Needed: 1,200 shafts a year for a small closed gear case in a robot's forearm. Each takes the drive from a motor pinion and hands it to a coupling in front.

Zero is the rear face of the driven wheel, positive forward. The pinion has 18 teeth of module 1 and lies at 22.5 mm centres, from 0 to 10 mm; the wheel needs 27 teeth and turns in a 30 mm bore. Two ball bearings, 10 × 19 × 5, have their inner rings at -6 to -1 and at 11 to 16. A lip seal for a 10 mm shaft runs at 16 to 20.

The coupling starts at 20.5 mm. It has a 9 mm bore with a through keyway for a 3 mm key, and the shaft may use its first 10 mm. The whole case slides forward into it when it is fitted, and back out for repair.

Peak torque is 2.2 N m, speed up to 2,700 rpm, in grease.

The bearings stand 12 mm apart with a 10 mm wheel between them. That leaves no length for a hub and its fixing, so wheel and shaft are one piece, hobbed from a turned blank of 16MnCr5.

Stress is low: the teeth carry 2.2/0.0135 = 163 N, under 50 MPa at the root. Case hardening is there for wear on flanks and seal track, and the journals are ground.

On each side of the wheel a collar 12 mm across and 1 mm long meets the bearing's inner ring and keeps the teeth off the outer one. The journals are 10.01 mm, a light press fit; the front one runs on under the seal.

From 20.3 to 30.3 mm the shaft steps down to 8.98 mm. It slides into the 9 mm coupling with 0.02 mm of play. An 8 mm key there transmits the torque and still lets the shaft slide out.

The model, in build123d:

```python
"""J5 wheel shaft."""

from dataclasses import dataclass
from math import acos, cos, degrees, radians, sin, tan
from build123d import *

X = Vector(1, 0, 0)
Z = Vector(0, 0, 1)
ORIGIN = Vector(0, 0, 0)
STOCK = 3  # on the machined faces of castings
BAY_X = (168, 450)
J5_MOTOR_X = 306
SPUR_MODULE = 1
WHEEL_TEETH = 27
SPUR_WIDTH = 10
SPUR_BORE = 9
SPUR_KEY = 3
SPUR_START = 13
RETAINER_D = 33
FINE_PITCH = 1
BACKLASH = 0.08
PITCH = {3: 0.5, 4: 0.7, 5: 0.8, 6: 1, 8: 1.25, 10: 1.5, 12: 1.75, 16: 2, RETAINER_D: FINE_PITCH}
KEY_RISE = {3: 1.2, 4: 1.5, 5: 2, 6: 2.5}  # DIN 6885: height over the shaft
SHAFT_BEARING = (10, 19, 5)


def frame(point, way, side=None):
    """A work plane at a point, with its normal along way."""
    return Plane(origin=point, z_dir=way, x_dir=side or (Z if abs(Vector(way).X) > 0.99 else X))


def put(point, way, spin=0):
    return frame(point, way).location * Rot(0, 0, spin)


def polar(radius, angle):
    return radius * cos(radians(angle)), radius * sin(radians(angle))


def point_in(place, point):
    return (place * Pos(Vector(point))).position


def way_in(place, way):
    return point_in(place, way) - place.position


@dataclass(frozen=True)
class Cut:
    """A machined feature, entered against way. Holes start at their spots; a face lies at its spot, and depth is cleared above it."""
    name: str
    kind: str
    way: Vector
    spots: list
    d: float = 0
    depth: float = 0
    corners: list = None
    side: Vector = None
    lead: float = 0
    island: float = 0


def faced(name, way, spot, shape, depth=STOCK + 2, side=None, island=0):
    """A face or pocket; shape is a diameter or a list of corners, island the diameter of a spigot left standing."""
    d, corners = (0, shape) if isinstance(shape, list) else (shape, None)
    return Cut(name, "face", way, [Vector(spot)], d, depth, corners, frame(spot, way, side).x_dir, island=island)


def pilot_hole(cut):
    """Diameter and depth of the drilled hole under a cut."""
    if cut.kind == "tap":
        return round(cut.d - PITCH[cut.d] + 0.01, 1), cut.depth + 2 * PITCH[cut.d]
    return (cut.d - 0.2, cut.depth + 1) if cut.kind == "ream" else (cut.d, cut.depth)


def rect(u0, u1, v0, v1, r=0):
    return [(u0, v0, r), (u1, v0, r), (u1, v1, r), (u0, v1, r)]


def centred(at, w, h, r=0):
    return rect(at[0] - w / 2, at[0] + w / 2, at[1] - h / 2, at[1] + h / 2, r)


def rounded(corners):
    """Start, middle and end of the arc at each corner (u, v, radius)."""
    points, arcs = [Vector(c[0], c[1]) for c in corners], []
    for k, corner in enumerate(corners):
        here, radius = points[k], corner[2] if len(corner) > 2 else 0
        back, on = (points[k - 1] - here).normalized(), (points[(k + 1) % len(points)] - here).normalized()
        if not radius:
            arcs.append((here, None, here))
            continue
        half = radians(back.get_angle(on)) / 2
        arcs.append((here + back * (radius / tan(half)), here + (back + on).normalized() * (radius / sin(half) - radius),
                     here + on * (radius / tan(half))))
    return arcs


def outline(corners, plane=Plane.XY):
    arcs = rounded(corners)
    with BuildSketch(plane) as sketch:
        with BuildLine():
            for (start, middle, end), following in zip(arcs, arcs[1:] + arcs[:1]):
                if middle is not None:
                    ThreePointArc(start, middle, end)
                Line(end, following[0])
        make_face()
    return sketch.sketch


def prism(corners, plane, way, height, draft=0, edge=0):
    """An outline drawn out along way, with draft and a rounded far edge."""
    with BuildPart() as body:
        face = outline(corners, plane).face()
        extrude(face if face.normal_at().dot(way) > 0 else -face, height, taper=draft)
        if edge:
            fillet(body.faces().sort_by(Axis(ORIGIN, way))[-1].edges(), edge)
    return body.part


def turned(profile, place=Location()):
    """A profile of (radius, z, corner radius), revolved about z."""
    with BuildPart() as body:
        revolve(outline(profile, Plane(place * Plane.XZ.location)), Axis(place.position, way_in(place, Z)))
    return body.part


def rod(point, way, d, height):
    return turned(rect(0, d / 2, 0, height), put(point, way))


def stepped(steps, edge=0.5, inside=False, cones=()):
    """The contour (radius, z) of a shaft or bore given as steps (diameter, from, to), with its outer corners chamfered."""
    sign, points = -1 if inside else 1, []
    corner = lambda z: next((cone[1:] for cone in cones if abs(cone[0] - z) < 0.001), (edge, edge))
    for k, (d, z0, z1) in enumerate(steps):
        in_reach = not inside or d > 20
        rises = d and (k == 0 or in_reach and sign * (d - steps[k - 1][0]) > 2 * edge)
        falls = d and (k == len(steps) - 1 or in_reach and sign * (d - steps[k + 1][0]) > 2 * edge)
        (fall0, run0), (fall1, run1) = corner(z0), corner(z1)
        points += [(d / 2 - sign * fall0, z0), (d / 2, z0 + run0)] if rises else [(d / 2, z0)]
        points += [(d / 2, z1 - run1), (d / 2 - sign * fall1, z1)] if falls else [(d / 2, z1)]
    return points


@dataclass(frozen=True)
class Round:
    """A turned blank along z: steps (diameter, from, to) outside and in the bore; cones (z, fall, length) take a chamfer's place.

    Grooves (diameter, from, to) lie in the bore."""
    outside: list
    bore: list = ()
    edge: float = 0.4
    cones: list = ()
    grooves: list = ()

    def blank(self):
        bore = self.bore or [(0, self.outside[0][1], self.outside[-1][2])]
        body = turned(stepped(self.outside, self.edge, cones=self.cones) + stepped(bore, self.edge, inside=True)[::-1])
        return body - [rod(Z * z0, Z, d, z1 - z0) for d, z0, z1 in self.grooves] if self.grooves else body


def cutters(cut):
    """The metal that a cut takes away."""
    if cut.kind == "groove":
        outer, inner = (prism(inset(cut.corners, side * cut.d / 2), frame(cut.spots[0], cut.way, cut.side), -cut.way, cut.depth) for side in SIDES)
        return [outer - inner]
    if cut.kind == "slot":
        return [prism(cut.corners, frame(cut.spots[0], cut.way, cut.side), -cut.way, cut.depth)]
    if cut.kind == "face":
        plane = frame(cut.spots[0], cut.way, cut.side)
        return [prism(cut.corners, plane, cut.way, cut.depth) if cut.corners else turned(rect(cut.island / 2, cut.d / 2, 0, cut.depth),
                                                                                         plane.location)]
    r, (pilot, deep) = cut.d / 2, pilot_hole(cut)
    profile = [(0, 0), *([(r + cut.lead, 0), (r, -cut.lead)] if cut.lead else [(r, 0)]), (r, -cut.depth)]
    if cut.kind in ("tap", "ream"):
        profile += [(pilot / 2, -cut.depth), (pilot / 2, -deep)]
    profile.append((0, -deep - (0 if cut.kind in ("bore", "seat") else pilot / 2 / tan(radians(59)))))
    return [turned(profile, Plane(origin=spot, z_dir=cut.way).location) for spot in cut.spots]


def half_gap(module, teeth, r, play=BACKLASH):
    """Half the angle of the gap between 20 degree involute teeth at radius r."""
    pitch = module * teeth / 2
    base = pitch * cos(radians(20))
    involute = lambda at: degrees(tan(acos(base / at)) - acos(base / at))
    return 90 / teeth + degrees(play / 2 / pitch) - involute(pitch) + involute(max(r, base))


def tooth_gaps(module, teeth, z0, z1):
    """The gaps of a spur gear, one of them centred on +x."""
    pitch = module * teeth / 2
    base, root, tip = pitch * cos(radians(20)), pitch - 1.25 * module, pitch + module + 0.05
    half = lambda r: half_gap(module, teeth, r)
    low = max(root, base)
    flank = lambda side: [polar(r, side * half(r)) for r in (low, (low + tip) / 2, tip)]
    with BuildPart() as gaps:
        with BuildSketch(Plane.XY.offset(z0)):
            with BuildSketch(mode=Mode.PRIVATE) as gap:
                with BuildLine():
                    ThreePointArc(*flank(1))
                    ThreePointArc(*flank(-1))
                    Polyline(flank(1)[2], (tip + module / 4, 0), flank(-1)[2])
                    Polyline(flank(1)[0], *([polar(root, half(root)), polar(root, -half(root))] if root < base else []), flank(-1)[0])
                make_face()
            with PolarLocations(0, teeth):
                add(gap.sketch_local)
        extrude(amount=z1 - z0, dir=Z)
    return gaps.part


def keyway(bore, key, z0, z1):
    """DIN 6885 keyway of a hub, toward +x."""
    return prism(rect(0, bore / 2 + KEY_RISE[key] + 0.2, -key / 2, key / 2), Plane.XY.offset(z0), Z, z1 - z0)


SIDES = (-1, 1)
DRIVE_SHAFT_END = BAY_X[1] - J5_MOTOR_X + SPUR_WIDTH
SHAFT_BEARINGS_Z = (-1 - SHAFT_BEARING[2], SPUR_WIDTH + 1, DRIVE_SHAFT_END - SPUR_WIDTH - SPUR_START + 1.5)
COUPLING_Z = (20.5, 30.5, 40.5)


def inset(corners, by):
    """An anticlockwise outline moved inward."""
    points, moved = [Vector(u, v) for u, v, _ in corners], []
    for k, here in enumerate(points):
        come, go = (here - points[k - 1]).normalized(), (points[(k + 1) % len(points)] - here).normalized()
        spot = here + Z.cross(come + go) * (by / (1 + come.dot(go)))
        moved.append((spot.X, spot.Y, corners[k][2] - (by if come.cross(go).Z > 0 else -by)))
    return moved


def tip_d(module, teeth):
    return module * (teeth + 2)


@dataclass(frozen=True)
class Gear:
    """A turned blank with hobbed rims (module, teeth, from, to) and a keyway (bore, key, from, to)."""
    body: Round
    rims: list
    key: tuple = None


def hobbed(gear):
    with BuildPart() as piece:
        add(gear.body.blank())
        for rim in gear.rims:
            add(tooth_gaps(*rim), mode=Mode.SUBTRACT)
        if gear.key:
            add(keyway(*gear.key), mode=Mode.SUBTRACT)
    return piece.part


def spur_gear(teeth):
    return Gear(Round([(tip_d(SPUR_MODULE, teeth), 0, SPUR_WIDTH)], [(SPUR_BORE, 0, SPUR_WIDTH)], 0.2),
                [(SPUR_MODULE, teeth, 0, SPUR_WIDTH)], (SPUR_BORE, SPUR_KEY, 0, SPUR_WIDTH))


SPUR_WHEEL = spur_gear(WHEEL_TEETH)
SPUR_KEY_LENGTH = 8
GEAR_SEAT = SPUR_BORE - 0.02


def keyseat(d, key, length, z):
    depth = key - KEY_RISE[key]
    return faced("keyseat", X, (d / 2 - depth, 0, z), centred((0, 0), length, key, key / 2 - 0.01), depth + 0.5)


SHAFT_JOURNAL, SHAFT_COLLAR = SHAFT_BEARING[0] + 0.01, 12  # the journals are m5
WHEEL_SHAFT = Gear(Round([(SHAFT_JOURNAL, SHAFT_BEARINGS_Z[0], -1), (SHAFT_COLLAR, -1, 0), *SPUR_WHEEL.body.outside,
                          (SHAFT_COLLAR, SPUR_WIDTH, SHAFT_BEARINGS_Z[1]), (SHAFT_JOURNAL, SHAFT_BEARINGS_Z[1], COUPLING_Z[0] - 0.2),
                          (GEAR_SEAT, COUPLING_Z[0] - 0.2, COUPLING_Z[1] - 0.2)], edge=0.2), SPUR_WHEEL.rims)
SHAFT_KEYS_Z = [z - SPUR_WIDTH / 2 for z in (*COUPLING_Z[1:], DRIVE_SHAFT_END)]
SHAFT_KEYSEATS = [keyseat(SPUR_BORE, SPUR_KEY, SPUR_KEY_LENGTH, z) for z in SHAFT_KEYS_Z]
blank = hobbed(WHEEL_SHAFT)
cuts = SHAFT_KEYSEATS[:1]

with BuildPart() as piece:
    add(blank)
    add([cutter for cut in cuts for cutter in cutters(cut)], mode=Mode.SUBTRACT, clean=False)

result = piece.part
```
